- The part joins the end of a hydraulic cylinder to the frame round it and lets the cylinder swing. It is used in two places; this is the harder one.
- Datum: the middle of the pin, y along it.
- The cylinder bears through two lined bushes of 25 mm bore, from y = 5 to 35 on each side.
- The frame's walls hold the pin in 25 mm reamed holes, from y = 40 to 50 on each side. Collars outside them end at y = 56.
- The load is 27 kN across the pin, in both directions, with slow swinging.
- The pin must not wander endways, and must come out from either side with hand tools.
- It stands in sea water without grease. The shop needs 20 a year.

Each bush passes 13.7 kN to the pin at y = 20 and the wall takes it at y = 45, so the pin bends with 13.7 x 25 = 343 N m. On a 25 mm pin that is about 225 MPa. Annealed 316, at about 205 MPa, would yield; strain-hardened 316 bar, at 515 MPa, has more than twice the strength needed and resists sea water.

Bright bar is faced to 112 mm, flush with both collars, and ground centreless to 24.96 mm. The 0.04 mm lets it slide in by hand and turn in the bushes.

There is no head, so it can leave by either side. Each end is tapped M10, 20 mm deep, for a screw and a retaining disc; the same thread takes a puller. The holes end at y = 33, well outside the middle where the pin bends most. Half-millimetre chamfers lead it through the bushes.

The part in CadQuery (millimetres):

```python
"""Collar pin. The origin is its middle; it lies along z here, which is the brief's y."""

import cadquery as cq

WIDTH = 100
PLAY = 0.04
LEAD_IN = 0.5
COLLAR_T = 6
COARSE = {3: 0.5, 4: 0.7, 5: 0.8, 6: 1, 8: 1.25, 10: 1.5, 12: 1.75, 16: 2}


def core(screw):
    return round(screw - COARSE[screw] + 0.01, 1)


d = 25
length = WIDTH + 2 * COLLAR_T
screw, thread = 10, 20
depth = thread + 2 * COARSE[screw]

result = (
    cq.Workplane("XY")
    .circle((d - PLAY) / 2)
    .extrude(length / 2, both=True)
    .faces("<Z or >Z")
    .edges()
    .chamfer(LEAD_IN)
    .faces(">Z")
    .workplane(origin=(0, 0, 0))
    .cboreHole(core(screw), screw, thread, depth)
    .faces("<Z")
    .workplane(origin=(0, 0, 0))
    .cboreHole(core(screw), screw, thread, depth)
)
```
